The thin ABS nose cover of a delivery robot needs a fixing that can't be seen from the front. This part sits inside the nose and ties it to the metal bumper behind. Datum: middle of the front axle; x forward, z up.

1. The nose's inner front wall is flat and upright at x 107.4. It is open below z 22.
2. The bumper's front face is at x 104 and its underside at z 44; the bend between them has an outer radius of 8. The underside has two M4 threads at x 82, y ±40, reached from below.
3. The nose comes off forward for service, together with this part.
4. A hand leaning on the nose presses down with 100 N.
5. Rain and road splash.
6. 40 a year.

Nose and bumper leave 3.4 mm between them, so a 3 mm sheet fits with 0.4 mm to spare. ABS is the choice because it bonds to the ABS nose with solvent cement and follows it in heat and cold. The tab is laser cut and bent hot once, into an L.

The upright leg lies against the nose's wall up to z 100 and is 120 mm wide, which gives over 6,000 mm² of bond. The foot runs back under the bumper to x 68, with 4.5 mm holes for the two screws.

The hand's 100 N act at most 28 mm ahead of the screws, at the nose's outer face: 2.8 N m. Across the foot at its holes that is about 17 MPa, two fifths of what ABS bears. With two screws out, the nose pulls straight off forward, since nothing hooks behind the bumper.

The part in CadQuery (millimetres):

```python
"""Nose tab."""

import cadquery as cq

CLEAR = {3: 3.4, 4: 4.5, 5: 5.5, 6: 6.6, 8: 9, 10: 11}
BRACKET_TOP = 48
FRAME_T = 4
FLOOR_Z = BRACKET_TOP
BUMPER_Z = FLOOR_Z - FRAME_T
SKIN_T = 3
NOSE_X = 110
NOSE_T = 2.6
NOSE_SCREWS = ((82, -40), (82, 40))

NOSE_INSIDE = NOSE_X - NOSE_T

tab = (
    cq.Workplane("XZ")
    .polyline([
        (68, BUMPER_Z - SKIN_T),
        (NOSE_INSIDE, BUMPER_Z - SKIN_T),
        (NOSE_INSIDE, 100),
        (NOSE_INSIDE - SKIN_T, 100),
        (NOSE_INSIDE - SKIN_T, BUMPER_Z),
        (68, BUMPER_Z),
    ])
    .close()
    .extrude(60, both=True)
    .edges(cq.selectors.NearestToPointSelector((NOSE_INSIDE - SKIN_T, 0, BUMPER_Z)))
    .fillet(SKIN_T)
    .edges("|Y and >X and <Z")
    .fillet(2 * SKIN_T)
    .copyWorkplane(cq.Workplane("XY", origin=(0, 0, BUMPER_Z)))
    .pushPoints(NOSE_SCREWS)
    .hole(CLEAR[4], SKIN_T)
)

result = tab
```
